- 4 million a year: 40 of these, packed in a ring, form the working body of a satin-finishing drum.
- Datum: the drum's axis and mid-length. The root stands on a hub of 25 mm radius; the tip forms a rim at 60 mm radius.
- Each has a 9 degree share of the ring, 3.9 mm wide at the root and 9.4 mm at the rim, and leans 1 degree to the drum's axis along its length. A press closes the ring.
- It must press on both neighbours right out to the rim, or the grain shows gaps.
- The hub's ends, at ±50 mm, are clamped and must stand clear. The rim's width is 100 mm, within 1 mm.
- Resin soaks the inner 4 mm.
- Loads: 3,000 rpm; 100 N inward; 37 N of drag, and 167 N in a snag, shared with the neighbours.
- Cuts stainless steel to a 60 grit finish, wet or dry.

The share of the ring is a wedge, but tapering soft web would take a further cut on every piece. A plain rectangle becomes a wedge when it is packed, and a straight knife chops it from a slit roll with no scrap. At 4 million a year that decides the shape.

The material is felt: a springy non-woven nylon web with bonded 60 grit grain, open enough for resin to soak the root. At 10 mm thick it is squeezed to 94% at the rim, so neighbours still touch, and to 39% at the root.

It is 35 mm high, from hub to rim, and 99.5 mm long, which leaves about 0.2 mm behind each clamped end once it leans.

At an estimated 10 g at most, it pulls outward with 0.010 × 314² × 0.0425 = 42 N. I take 45 N, or 0.12 MPa over the root. The web's strength there has to be tested.

The part in build123d (millimetres):

```python
"""Flap. A plain rectangle of web: x from root to tip, z along the drum.

The origin is the middle of the root, at mid-length and 25 mm out from the drum's axis.
"""

from build123d import *

DRUM_D = 120
WIDTH = 100
CORE_D = 50  # parallel, a seat for the flap roots from end to end
FLAP_T = 10
ROOT_R = CORE_D / 2
FLAP_H = DRUM_D / 2 - ROOT_R  # dressing the cured drum on its bore, which skims the tips round, is left out
FLAP_L = WIDTH - 0.5  # stays behind the core's clamped ends
OUTWARD = (Align.MIN, Align.CENTER)

with BuildPart() as flap:
    with BuildSketch(Plane.XZ):
        Rectangle(FLAP_H, FLAP_L, align=OUTWARD)
    extrude(amount=FLAP_T / 2, both=True)

result = flap.part
```
